- Forms the curved roof of a mill's hinged hood, over a rotor whose hammers sweep a radius of 402 mm.
- Datum: the rotor's axis. Angles run from the rear joint (0°) over the top to the feed joint (180°).
- Two flat half-round cheeks of 440 mm radius close the ends. Their inner faces are 832 mm apart.
- Joint angles are welded along the outside at 0° and 180°.
- Feed enters through a passage 436 mm wide inside. Its floor meets the 440 mm radius at 160.6° and its roof at 127.3°.
- Five breaker bars, 15 mm thick, are welded inside and need at least 10 mm to the hammers.
- Wood is thrown against it at up to 75 m/s. One person swings the hood, so mass counts.
- 60 a year.

One 5 mm plate of S235 makes the whole curve. It is laser cut flat with its window, then rolled to a half cylinder of 440 mm outside radius. At 88 times the thickness, that is an easy bend.

The plate is 832 mm wide and fits between the cheeks, so each seam runs along the curve in one pass. Inside, 435 mm of radius leaves 18 mm between the breaker bars and the hammers.

The window is 438 mm wide, 1 mm more than the passage on each side, and its lower edge lies 2 mm below the passage floor. Sliding wood therefore meets no edge there.

The wrapper weighs about 40 kg. At 10 mm it would add as much again to what one person swings. The wood strikes the breaker bars under the inlet first, and they are the harder steel.

The model, in FreeCAD:

```python
"""Wrapper."""

from math import asin, cos, degrees, radians, sin

import FreeCAD as App
import Part
from FreeCAD import Vector

SHEET = 3
PLATE = 5
CHANNEL = (100, 50)
STAND_W = 940
HOOD_R = 440
SIDE_Y = STAND_W / 2 - CHANNEL[1]
INNER_Y = SIDE_Y - PLATE
HOOD_Y = INNER_Y + 1  # inside of the cheeks, from mid-width
INLET_ANGLE, TRAY_SLOPE = 19, 32.5
INLET_HALF = 218
INLET_H = 255
HOOD_CENTRE = (-HOOD_R * cos(radians(TRAY_SLOPE - INLET_ANGLE)), HOOD_R * sin(radians(TRAY_SLOPE - INLET_ANGLE)))
WINDOW_W, WINDOW_Z = 2 * INLET_HALF + 2, (1, INLET_H - SHEET)
WINDOW = [180 - TRAY_SLOPE - degrees(asin((z - HOOD_CENTRE[1]) / HOOD_R)) for z in WINDOW_Z[::-1]]

ORIGIN = Vector(0, 0, 0)
AXIS = Vector(0, 0, 1)


def curved_plate(r_in, r_out, width, angle):
    """Sector of a ring about Z, from +X towards +Y, centred on z = 0."""
    outline = Part.makePolygon([
        Vector(r_in, 0, -width / 2),
        Vector(r_in, 0, width / 2),
        Vector(r_out, 0, width / 2),
        Vector(r_out, 0, -width / 2),
        Vector(r_in, 0, -width / 2),
    ])
    return Part.Face(outline).revolve(ORIGIN, AXIS, angle)


window = curved_plate(HOOD_R - 2 * PLATE, HOOD_R + 2 * PLATE, WINDOW_W, WINDOW[1] - WINDOW[0])
window = window.rotated(ORIGIN, AXIS, WINDOW[0])

wrapper = curved_plate(HOOD_R - PLATE, HOOD_R, 2 * HOOD_Y, 180).cut(window)

result = wrapper
Part.show(result)
```
